A robot's wrist is carried on one side only, by this hub. Zero is the wrist housing's mating face; count toward the fixed gear case.

The housing has a 95 H7 bore and six M4 screws on a 104 mm circle, at 45° steps with the two places nearest the tool left out; they reach 4.5 mm past its face. The gear case begins at 6, with a lip seal for a 65 mm shaft from 6 to 10. A crossed roller bearing, bore 60, lies from 13 to 21. The ring gear seats on its inner ring at 21, with eight M4 screws on a 46 mm circle, 7 mm deep.

Inside, two bearings 35 mm across lie from 3 to 23, and a 29 mm bevel hub enters from the housing as far as 2.5. The bevel itself, 84 mm across its back, ends at -3.

Peak torque is 94 N m, at 400 °/s, in grease. 3,000 a year.

One piece has to line up the housing, the big bearing, the seal and the inner shaft, so every diameter is turned on one axis. I use C45: the seal's land can then be induction-hardened, and is ground together with the seats.

Between housing and gear case there are 6 mm. A 112 mm disc, 5 mm thick, uses them and leaves a 1 mm running gap. The housing's screws thread right through it. At 94 N m they share 94/0.052 = 1,800 N, or 300 N each. A pilot 2 mm high, ground to 94.99 mm, centres the housing, because a bevel gear's mesh depends on it.

The 65 mm seal land ends at 13 as the bearing's shoulder. The 60 mm seat stops 0.15 mm short of the ring gear, so the gear's screws clamp the bearing ring and don't bottom on the hub. Inside, the 35 mm bore ends at a 30 mm opening: a shoulder for the inner bearings, and room for the bevel's hub.

The model, in OpenSCAD:

```openscad
/* J5 hub. The housing's mating face, the brief's zero, lies at z = 44; z counts toward the gear case, and x points to the tool. */

$fn = 96;
eps = 1;

CLOSE_PLAY = 0.01;
NIP = 0.15;  // a ring that clamps a bearing stands this far off its own seat
EDGE = 0.5;  // chamfer

// M4
SCREW = 4;
PITCH = 0.7;
TAP_DRILL = 3.3;
TIP = 140;  // the angle of the drill's point

CROSSED_ROLLER_BORE = 60;
CROSSED_ROLLER_WIDTH = 8;
CROSS_BEARING_OUTSIDE = 35;
WRIST_SEAL_BORE = 65;
CASE_ROOM = 95;

J5_BEARING = 57;
CROSS_BEARING_SEAT = 47;  // the outer cross bearing stands out of the hub, and centres the J5 ring
J5_CLAMP = J5_BEARING + CROSSED_ROLLER_WIDTH;

HUB_START = 42;
HUB_END = J5_CLAMP - NIP;
HUB_BORE = 30;
FLANGE = 112;
FLANGE_END = 49;
WRIST_DISC_FACE = 44;

J5_RING_SCREW_CIRCLE = 46;
J5_RING_SCREW_LENGTH = 10;
J5_RING_SCREW_GRIP = 3;
HUB_SCREW_CIRCLE = 104;


module half_section() {
    spigot = (CASE_ROOM - CLOSE_PLAY) / 2;
    flange = FLANGE / 2;
    seal = WRIST_SEAL_BORE / 2;
    roller = CROSSED_ROLLER_BORE / 2;
    bore = HUB_BORE / 2;
    cross = CROSS_BEARING_OUTSIDE / 2;

    polygon([
        // outside
        [spigot - EDGE, HUB_START], [spigot, HUB_START + EDGE],
        [spigot, WRIST_DISC_FACE],
        [flange - EDGE, WRIST_DISC_FACE], [flange, WRIST_DISC_FACE + EDGE],
        [flange, FLANGE_END - EDGE], [flange - EDGE, FLANGE_END],
        [seal, FLANGE_END],
        [seal, J5_BEARING - EDGE], [seal - EDGE, J5_BEARING],
        [roller, J5_BEARING],
        [roller, HUB_END - EDGE], [roller - EDGE, HUB_END],
        // inside
        [cross + EDGE, HUB_END], [cross, HUB_END - EDGE],
        [cross, CROSS_BEARING_SEAT],
        [bore + EDGE, CROSS_BEARING_SEAT], [bore, CROSS_BEARING_SEAT - EDGE],
        [bore, HUB_START + EDGE], [bore + EDGE, HUB_START]
    ]);
}

// A blind tapped hole, down from z = 0, for a screw that reaches this far inside.
module tapped(inside) {
    thread = ceil(inside + 1.5 * PITCH);
    depth = thread + 2 * PITCH;
    r = TAP_DRILL / 2;
    rotate_extrude()
        polygon([
            [0, eps], [0, -depth - r / tan(TIP / 2)],
            [r, -depth], [r, -thread],
            [SCREW / 2, -thread], [SCREW / 2, eps]
        ]);
}

difference() {
    rotate_extrude($fn = 240) half_section();

    // hub screws, tapped through the flange
    for (k = [1:6])
        rotate([0, 0, 22.5 + 45 * k])
            translate([HUB_SCREW_CIRCLE / 2, 0, WRIST_DISC_FACE - eps])
                cylinder(d = SCREW, h = FLANGE_END - WRIST_DISC_FACE + 2 * eps);

    // J5 ring screws
    for (k = [0:7])
        rotate([0, 0, 45 * k])
            translate([J5_RING_SCREW_CIRCLE / 2, 0, J5_CLAMP])
                tapped(J5_RING_SCREW_LENGTH - J5_RING_SCREW_GRIP);
}
```
